- Joins a gearbox shaft to the rubber-like tyre of a floor robot's drive wheel.
- Datum: the inboard face of the shaft's ball bearing; + points away from the gearbox.
- Shaft: a 5.5 mm square that reaches to +9.6, with a hole for an ST2.9 screw in its end. It tapers by 0.55° a side, to 5.3 mm at the end; its corners have a radius of 0.6 mm.
- The hub may bear only on the bearing's inner ring, 10.6 mm across, inside a 13 mm opening. The opening's rim, 19.4 mm across, reaches to +1.6.
- The gearbox face lies at −1.4. A fixed dust collar, 33 mm across, stands out of it to +2.0.
- Tyre: 60 mm across, 18 wide, from −0.6 to 17.4, moulded round the hub in a second shot.
- Load: 19 N on the tyre, 0.62 N m at stall in either direction.
- Floor dust, hair, damp.
- 120,000 a year.

The square is the critical joint. With 9.5 mm of engagement, 0.62 N m presses its flanks, which are flat for 4.3 mm between the rounded corners, with about 3 × 620 / (9.5 × 4.3²) = 11 MPa at their edges. That is light for glass-filled nylon, which also survives the heat of the tyre's shot.

The drum is 51 mm across, leaving 4.5 mm of tyre. At the edge facing the gearbox it steps down to 42 mm, so the tyre wraps over a shoulder. Six half-round keys stop the tyre from creeping round.

A web 1.8 mm thick and six ribs of 1.4 mm join drum and centre, which is lighter than a solid disc and shrinks more evenly. The ring between the 42 mm step and the recess inside it is still 3.5 mm thick, nearly twice the web, so it cools last and may sink a little.

Towards the gearbox, a recess 35 mm across surrounds the dust collar with 1 mm all round, a narrow way for hair. In its middle a 10 mm boss ends 0.1 mm short of the bearing's inner ring, the only part of the bearing that it can touch. The screw goes in from the open side and clamps the hub against the end of the shaft.

The part in FreeCAD (millimetres):

```python
"""Wheel hub. Z = 0 at the gearbox face, +Z into the gearbox: the brief's datum lies at Z = -1.4, and its + is -Z here."""

import math
import FreeCAD as App
import Part
from FreeCAD import Vector

DRAFT = 0.7
CLEAR = 3.2
GEAR_TOP = 13.6
SHAFT_L = 24.6
SQUARE = 5.5
BEARING_W = -1.4
WHEEL_B = 18
HUB_R, DRUM_R, WHEEL_W = 21, 25.5, -0.8


def disc(d, z0, z1, draft=DRAFT, x=0):
    """A round solid from z0 to z1, narrowing on the way by the draft."""
    height = abs(z1 - z0)
    base, way = Vector(x, 0, z0), Vector(0, 0, z1 - z0)
    if not draft:
        return Part.makeCylinder(d / 2, height, base, way)
    return Part.makeCone(d / 2, d / 2 - height * math.tan(math.radians(draft)), height, base, way)


def plate(x0, x1, y0, y1, z, r=0, grow=0):
    """A rectangle with corners of radius r, grown all round."""
    x0, x1, y0, y1 = x0 - grow, x1 + grow, y0 - grow, y1 + grow
    if not r:
        return Part.makePolygon([Vector(x0, y0, z), Vector(x1, y0, z), Vector(x1, y1, z), Vector(x0, y1, z), Vector(x0, y0, z)])
    r += grow
    centres = [(x1 - r, y1 - r), (x0 + r, y1 - r), (x0 + r, y0 + r), (x1 - r, y0 + r)]
    arcs = [Part.makeCircle(r, Vector(x, y, z), Vector(0, 0, 1), 90 * k, 90 * k + 90) for k, (x, y) in enumerate(centres)]
    edges = []
    for k in range(4):
        edges.append(Part.makeLine(arcs[k - 1].Vertexes[-1].Point, arcs[k].Vertexes[0].Point))
        edges.append(arcs[k])
    return Part.Wire(edges)


def around(shape, count):
    return [shape.rotated(Vector(0, 0, 0), Vector(0, 0, 1), 360 * k / count) for k in range(count)]


def prism(x0, x1, y0, y1, z0, z1, draft=DRAFT, r=0, grow=0):
    """The plate at z0, drawn out to z1 and narrowing on the way by the draft."""
    inset = abs(z1 - z0) * math.tan(math.radians(draft))
    return Part.makeLoft([plate(x0, x1, y0, y1, z0, r, grow), plate(x0, x1, y0, y1, z1, r, grow - inset)], True, True)


def drum():
    """The hub's outside, which the tyre is moulded round."""
    step = WHEEL_W - 2
    body = disc(2 * DRUM_R, step, WHEEL_W - WHEEL_B)
    top = disc(2 * HUB_R, step, WHEEL_W, 0)
    keys = around(disc(2.6, step, WHEEL_W - WHEEL_B + 2, x=DRUM_R - 0.1), 6)
    return body.multiFuse([top] + keys).removeSplitter()


def make_wheel_hub():
    web, end = WHEEL_W - 3.7, GEAR_TOP - SHAFT_L
    hub = drum()
    hub = hub.cut(disc(35, WHEEL_W, web, 1))
    hub = hub.cut(disc(2 * DRUM_R - 4.4, WHEEL_W - WHEEL_B, web - 1.8))
    hub = hub.cut(disc(46.2, web - 1.8, web, 2).cut(disc(38.6, web - 1.8, web, -2)))
    hub = hub.fuse(disc(10, web, BEARING_W - 0.1, 0)).removeSplitter()
    hub = hub.fuse(disc(10.4, web - 1, end - 1.8)).removeSplitter()
    ribs = around(prism(4.5, DRUM_R - 1.5, -0.7, 0.7, web + 0.05, end - 1, 0.6), 6)
    hub = hub.multiFuse(ribs).removeSplitter()
    hub = hub.cut(prism(-SQUARE / 2, SQUARE / 2, -SQUARE / 2, SQUARE / 2, BEARING_W, end, 0.55, 0.5, 0.04))
    hub = hub.cut(disc(CLEAR, -20, 0, 0))
    return hub.removeSplitter()


result = make_wheel_hub()
Part.show(result)
```
